Needed: 100 a year, two for each tracked robot. The part keeps two ball bearings apart on a track's drive axle.

- Bearings: 20 × 42 × 12 mm. Their facing sides are 49 mm apart, and their inner rings are 27 mm across outside.
- Axle: 19.97 mm. It is pushed in last, through both bearings and this part, when nobody can reach in to line it up.
- The fixed housing has a 36 mm bore between the bearings.
- An end screw clamps both inner rings and this part against a shoulder of the axle, with up to 15 kN.
- It turns with the axle at up to 175 rpm and must touch neither the housing nor the outer rings.
- It runs dry, behind a seal.

All the clamping force passes through this tube, so its length of 49 mm and its square ends matter most. Turning gives both. In 6061 the wall from 20.2 to 25 mm carries 15,000 / 170 = 88 MPa. At the chamfered ends it is 15,000 / 128 = 117 MPa. Where the rings' own rounded corners, up to 1 mm, leave only 22 to 24.4 mm in contact, it is 15,000 / 87 = 172 MPa, still well under the alloy's yield of about 275 MPa. The 25 mm outside stays within the 27 mm inner rings.

A plain tube would drop 5.5 mm in the housing's bore and block the axle. A collar in the middle, 35.4 mm across and 5 mm wide, lets it sag only 0.3 mm. The 1 mm chamfer on the axle's end lifts the sagging tube as it enters. The bore is 20.2 mm, so the axle then holds the tube within 0.12 mm of centre, and the collar clears the housing by 0.18 mm. A bore of 21 mm would leave 0.5 mm of room round the axle, which would pass through without lifting the tube. The tube could then be clamped 0.3 mm low, with its collar brushing the housing, which it must not touch. Turning the axle by hand after tightening would only show that fault.

The part in FreeCAD (millimetres):

```python
"""Axle spacer. It lies between the inner rings of two bearings; its collar centres it in the bore until the axle is in."""

import FreeCAD as App
import Part
from FreeCAD import Vector

AXLE_BEARING_X = (99, 160)


def outline(points):
    """A face in the XZ plane through corners (x, z); a negative third number chamfers the corner."""
    corners = [Vector(p[0], 0, p[1]) for p in points]
    ends = []
    for k, p in enumerate(points):
        here, before, after = corners[k], corners[k - 1], corners[(k + 1) % len(corners)]
        if len(p) > 2:
            leg = -p[2]
            ends.append(here + (before - here).normalize() * leg)
            ends.append(here + (after - here).normalize() * leg)
        else:
            ends.append(here)
    return Part.Face(Part.makePolygon(ends + ends[:1]))


def turn(profile):
    """Revolves a profile of (diameter, z) about the z axis."""
    face = outline([(p[0] / 2, *p[1:]) for p in profile])
    return face.revolve(Vector(0, 0, 0), Vector(0, 0, 1), 360)


def spacer(length):
    near, far = length / 2 - 2.5, length / 2 + 2.5
    bore = 20.2  # so close that the axle lifts the collar off the housing
    return [(bore, 0, -0.3), (25, 0, -0.3), (25, near), (35.4, near, -0.5), (35.4, far, -0.5), (25, far), (25, length, -0.3), (bore, length, -0.3)]


AXLE_SPACER_L = AXLE_BEARING_X[1] - AXLE_BEARING_X[0] - 12

result = turn(spacer(AXLE_SPACER_L))
Part.show(result)
```
